- Two of these, side by side, hold a robot finger's rolling joint together and open the finger when its cord goes slack.
- Each hooks over two 1.5 mm steel pins. With the finger straight, the pins are 19 mm apart. At 90° the path between them, over rounded saddles, is about 28 mm.
- It lies in a channel 3.7 mm wide. The floor is 1.95 mm below the pins' centres, and a glove passes 2 mm above them.
- On the little finger's two short bones, the next joint's strap lies in the same channel, and its pin is 3.5 mm behind this one's.
- Pull wanted from each: at least 5 N straight, to keep the joint closed, and no more than 13 N bent, because the motor has to overcome it.
- Stiffness within one hand should agree to 5%.
- Dry indoor use, six bends a minute.
- 480 a year.

A steel spring would have to pass round the saddles in under 4 mm of height. A rubber strap does it easily, so I press-mould natural rubber of 70 Shore A.

The length sets the pull. Moulded with its eyes 14 mm apart, the strap is stretched by 36% on the straight finger and doubled in length at 90°. The web is 1.2 x 3.4 mm, or 4.1 mm². With a shear modulus of 1.6 MPa, G(λ - 1/λ²) x area gives about 5.3 N straight and 11.4 N bent. Both lie inside the limits while the strap is new. But rubber that is held stretched loses about a tenth of its pull in the first weeks, and the 4.8 N then left on the straight finger is too little. So the rubber must be mixed a little stiffer: a shear modulus of 1.75 MPa gives 5.8 N straight and 12.5 N bent when new, and 5.2 N straight after that loss. Samples must confirm the bent pull when new, and the straight pull after a month on pins 19 mm apart.

A width of 3.4 mm leaves 0.15 mm to each wall of the channel. The eyes are 3.2 mm high and clear the floor by 0.35 mm. Behind each pin the eye has 0.1 mm more rubber, where the pin pulls. The little finger's short bones allow no more: each eye reaches 1.7 mm behind its pin, which leaves 0.1 mm between two eyes back to back. With 0.3 mm more rubber behind each pin, they would overlap by 0.3 mm. Fillets of 0.8 mm lead the web into the eyes. Straps are sorted by stiffness after moulding.

CAD program (build123d, mm):

```python
"""Ligament."""

from build123d import *

SMALL_PIN_D = 1.5
LIGAMENT_FREE = 14
EYE_HEEL = 0.1  # on the short bones two eyes lie back to back, their pins 3.5 mm apart
LIGAMENTS = {"Ligament": (1.2, 3.2, 3.4), "Thumb ligament": (1.8, 3.4, 3)}  # web, eye, width


def ligament(web, eye, width):
    """As moulded. It is stretched on to its two pins."""
    with BuildPart() as part:
        with BuildSketch():
            Rectangle(LIGAMENT_FREE, web)
            with GridLocations(LIGAMENT_FREE + EYE_HEEL, 0, 2, 1):
                SlotCenterToCenter(EYE_HEEL, eye)
            fillet([v for v in vertices() if abs(abs(v.Y) - web / 2) < 0.01], 0.8)
            with GridLocations(LIGAMENT_FREE, 0, 2, 1):
                Circle(SMALL_PIN_D / 2, mode=Mode.SUBTRACT)
        extrude(amount=width / 2, both=True)
    return part.part


result = ligament(*LIGAMENTS['Ligament'])
```
